Design the handle that unlatches a transceiver and pulls it from its cage. Sizes in mm from its axle, which runs across under the module's nose.
- Bearings: open slots 0.9 wide, 3.6 to 5.2 each side of the middle.
- Nose: front face 2.65 ahead, underside 0.4 above, top ridge 9.0 above, from 0.7 ahead to 0.2 behind, with a central nub to 9.25; behind it the roof falls to 8.7. Two ports reach 5.5 each side and stay clear.
- Carries a finger sleeve across the top, 9.4 long, 1.6 outside, 0.85 bore, which must snap over the nub.
- Swinging forward about 95°, it presses down a latch lever 2.0 wide, whose top lies 0.4 below the axle, by at least 1.1 against 1.6 N. Fixed stops stand 0.52 behind the axle, from 1.2 off the middle outward.
- Pull on the sleeve: 12.5 N.
- At most 14 wide.
- 300,000 a year.

One bent wire can be axle, crank, legs and handle together. Spring-hard 301 stainless, 0.8 mm thick, fits the 0.9 mm slots and is formed on a CNC bender, mostly at one radius of 1.2 mm.

The legs stand in front of the nose, 6.4 mm off the middle, so they clear the ports and the whole is 13.6 mm wide. At the top they turn back over the nose, and the sleeve rests behind the ridge.

The crank has a throw of 1.35 mm, which gives the lever its 1.1 mm well before the end of the swing. At 95° it meets the stops.

Opened, the legs lie 3.9 mm beside the line of pull: 6.25 N × 3.9 / 0.050 mm³ = 485 MPa, well inside hard wire's yield of about 1,350. The ends meet inside the sleeve, 2.6 mm off the middle, a quarter of the straight run, where a central pull bends it least.

The model, in CadQuery:

```python
"""Bail."""

import math

import cadquery as cq

WIRE = 0.8
BAIL_Y, BAIL_FRONT, BAIL_KNEE, BAIL_R, KNEE_R = 6.4, -3.2, 9.3, 1.2, 2.0
GRIP_X = 0.7
GRIP_Z = 9.7
WIRE_GAP = 0.2
JOINT_Y = 2.6
THROW, CRANK_Y = 1.35, 2.0


def about(middle, size):
    return middle - size / 2, middle + size / 2


def bail_corners():
    """Corners of the wire's middle line about its axle, end to end, each with its bend radius."""
    half = [((GRIP_X, BAIL_Y, GRIP_Z), BAIL_R), ((BAIL_FRONT, BAIL_Y, BAIL_KNEE), KNEE_R), ((BAIL_FRONT, BAIL_Y, 0), BAIL_R),
            ((0, BAIL_Y, 0), BAIL_R), ((0, CRANK_Y + THROW, 0), BAIL_R), ((-THROW, CRANK_Y, 0), BAIL_R)]
    last, first = (((GRIP_X, y, GRIP_Z), 0) for y in about(JOINT_Y, WIRE_GAP))
    return [first, *half, *[((x, -y, z), radius) for (x, y, z), radius in reversed(half)], last]


def bent_path(corners, radii):
    """Straight runs through the corners, joined by a tangent arc at each bend."""
    points = [cq.Vector(*corner) for corner in corners]
    edges = []
    start = points[0]
    for before, corner, after, radius in zip(points, points[1:], points[2:], radii[1:]):
        back = (before - corner).normalized()
        ahead = (after - corner).normalized()
        half_angle = back.getAngle(ahead) / 2
        setback = radius / math.tan(half_angle)
        bend_start = corner + back * setback
        bend_middle = corner + (back + ahead).normalized() * (radius / math.sin(half_angle) - radius)
        bend_end = corner + ahead * setback
        edges.append(cq.Edge.makeLine(start, bend_start))
        edges.append(cq.Edge.makeThreePointArc(bend_start, bend_middle, bend_end))
        start = bend_end
    edges.append(cq.Edge.makeLine(start, points[-1]))
    return cq.Wire.assembleEdges(edges)


corners, radii = zip(*bail_corners())
path = bent_path(corners, radii)
bail = (
    cq.Workplane("XZ", origin=corners[0])
    .circle(WIRE / 2)
    .sweep(cq.Workplane(obj=path), transition="transformed")
)

result = bail
```
